A small threaded gas spring has to stand behind the tail of a robot's suspension rocker and push down on the floor pan. Design the piece that carries it. Datum: the gas spring's axis, y forward, at the top of the rocker's tail.

- Gas spring: M16 × 1.5, threaded all along, 57 to 80 N. Its height is set at assembly and locked by a thin nut, 24 mm across flats, on top.
- Rocker tail: flat, 20 mm wide, starting at y = 13, with M5 threads at y = 28 and 68.
- At the end of the upward swing a rubber pad, 20 × 30 mm, lands over the tail at y = 23 to 53 with 640 N. Nothing there may cut it, and the top must be 8 mm above the tail.
- Two per robot, 400 a year. Indoors, with wet cleaning.

Two loads meet here, and they differ. The gas spring pushes the arm up, away from the tail, so it bends it as far as the rear screw: 80 N at 28 mm is about 2.2 N m. Take the 11.2 mm countersink as cut right through, and 8.8 × 8 mm of the bar is left there, with some 24 MPa in it, which is little for 6061. The pad's 640 N goes straight through into the tail.

The given 8 mm suits a flat plate. It also gives the M16 × 1.5 thread five turns, so the spring screws in to its height and the nut only locks it. I cut it from aluminium 6061 on the laser and tap it in a jig.

The bar is as wide as the tail and 78 mm long from the spring's axis, so it covers both threads. Round the spring it swells to a 30 mm disc, which leaves 7 mm of metal beside the thread and a full seat for the nut.

The rear screw is under the rubber pad. Both M5 screws are therefore countersunk, and the pad lands on a flat face.

CAD program (CadQuery, mm):

```python
"""Spring arm."""

import cadquery as cq

CARRIER_T = 20
ARM_T = 8
ARM_HEAD_D = 30
ARM_END_Y = -70
ARM_BOLT_YS = (-120, -80)
PLUNGER_D = 16
PLUNGER_Y = -148
CLEAR = {3: 3.4, 4: 4.5, 5: 5.5, 6: 6.6, 8: 9}
SINK_D = 11.2

arm_l = ARM_END_Y - PLUNGER_Y

arm = (
    cq.Workplane("XY")
    .circle(ARM_HEAD_D / 2)
    .extrude(ARM_T)
    .union(cq.Workplane("XY").center(0, arm_l / 2).rect(CARRIER_T, arm_l).extrude(ARM_T))
    .edges("|Z")
    .filter(lambda e: e.Center().y > 1)
    .fillet(4)
)
arm = (
    arm.faces(">Z")
    .workplane(origin=(0, 0, ARM_T))
    .hole(PLUNGER_D)  # M16 x 1.5
    .faces(">Z")
    .workplane(origin=(0, 0, ARM_T))
    .pushPoints([(0, y - PLUNGER_Y) for y in ARM_BOLT_YS])
    .cskHole(CLEAR[5], SINK_D, 90)
)

result = arm
```
